One wheel in our servo is short of room for its load, and I'd like you to take it on. It is driven at 4 : 1 by a hardened 12-tooth pinion, module 0.3, 25 degrees, shifted +0.2, on an axis 9 mm away.

With z = 0 at your wheel's underside, the pinion's teeth run from z -0.6 to 1.9. Another gear's face turns at z -0.3 below you, and a fixed bush face sits at z 2.05 above. A shaft 6.6 mm across stands 11 mm from your axis.

The wheel is fixed on the 3.93 mm ground spigot of a hardened pinion, which stands 0.15 mm out above your upper face and needs about 0.1 mm to the bush. The worst torque is 0.46 N m, in a crash; speed is about 260 rpm, greased. Quantity: 50,000 a year.

At 4 : 1 the wheel has 48 teeth. Shifted -0.2 to suit the pinion, it is 14.88 mm across and passes the neighbouring shaft by 0.26 mm, so it can't grow.

Height is just as tight. The bush at 2.05 mm, less the spigot's 0.15 and the 0.1 mm gap, leaves a 1.8 mm face.

The tooth force is 0.46 / 0.0072 = 64 N. I estimate about 380 MPa in the roots with the notch counted. Brass yields near 310, so the wheel is 42CrMo4, bought quenched and tempered to about 30 HRC. At that hardness it can still be turned and hobbed, and it needs no heat treatment afterwards that could warp a thin disc.

The bore is reamed to 3.90 mm, a press of 0.03 mm on the spigot, with a 0.1 mm chamfer on one face to start it.

The part in FreeCAD (millimetres):

```python
"""Third wheel, drawn upside down: z = 0 is its upper face, and the chamfered face at z = 1.8 is its underside, where the spigot enters."""

import math
import FreeCAD as App
import Part
from FreeCAD import Vector

STAGE_3 = (0.3, 12, 48, 0.05)  # steel on steel
PRESSURE_ANGLE, SHIFT = 25, 0.2  # pinions are shifted outward and wheels inward
WHEEL_3_FACE = 1.8
LARGE_SEAT_D = 3.9
CHAMFER = 0.1


def tip_d(module, teeth, shift, _):
    return module * (teeth + 2 + 2 * shift)


def wheel_of(stage):
    return stage[0], stage[2], -SHIFT, stage[3]


def tooth_outline(module, teeth, shift, backlash):
    """The outline of an involute gear with round roots; one tooth points along +x."""
    alpha, pitch = math.radians(PRESSURE_ANGLE), 2 * math.pi / teeth
    base = module * teeth / 2 * math.cos(alpha)
    root, tip = module * (teeth / 2 + shift - 1.25), tip_d(module, teeth, shift, backlash) / 2
    foot = root + 0.2 * module

    def at(radius, turn):
        return Vector(radius * math.cos(turn), radius * math.sin(turn), 0)

    def flank(radius, tooth, side):
        roll = math.acos(base / radius)
        half = (math.pi / 2 + 2 * shift * math.tan(alpha) - backlash / module) / teeth + math.tan(alpha) - alpha - math.tan(roll) + roll
        return at(radius, tooth * pitch + side * half)

    edges = []
    for k in range(teeth):
        for part in ((0, 0.1, 0.3), (0.3, 0.65, 1)):
            edges.append(Part.Arc(*(flank(foot + f * (tip - foot), k, -1) for f in part)).toShape())
        edges.append(Part.Arc(flank(tip, k, -1), at(tip, k * pitch), flank(tip, k, 1)).toShape())
        for part in ((1, 0.65, 0.3), (0.3, 0.1, 0)):
            edges.append(Part.Arc(*(flank(foot + f * (tip - foot), k, 1) for f in part)).toShape())
        edges.append(Part.Arc(flank(foot, k, 1), at(root, (k + 0.5) * pitch), flank(foot, k + 1, -1)).toShape())
    return Part.Face(Part.Wire(edges))


teeth = wheel_of(STAGE_3)
face = WHEEL_3_FACE
bore_d = LARGE_SEAT_D

gear = tooth_outline(*teeth).extrude(Vector(0, 0, face))
gear = gear.cut(Part.makeCylinder(bore_d / 2, face))
gear = gear.cut(Part.makeCone(bore_d / 2, bore_d / 2 + CHAMFER, CHAMFER, Vector(0, 0, face - CHAMFER)))

result = gear
Part.show(result)
```
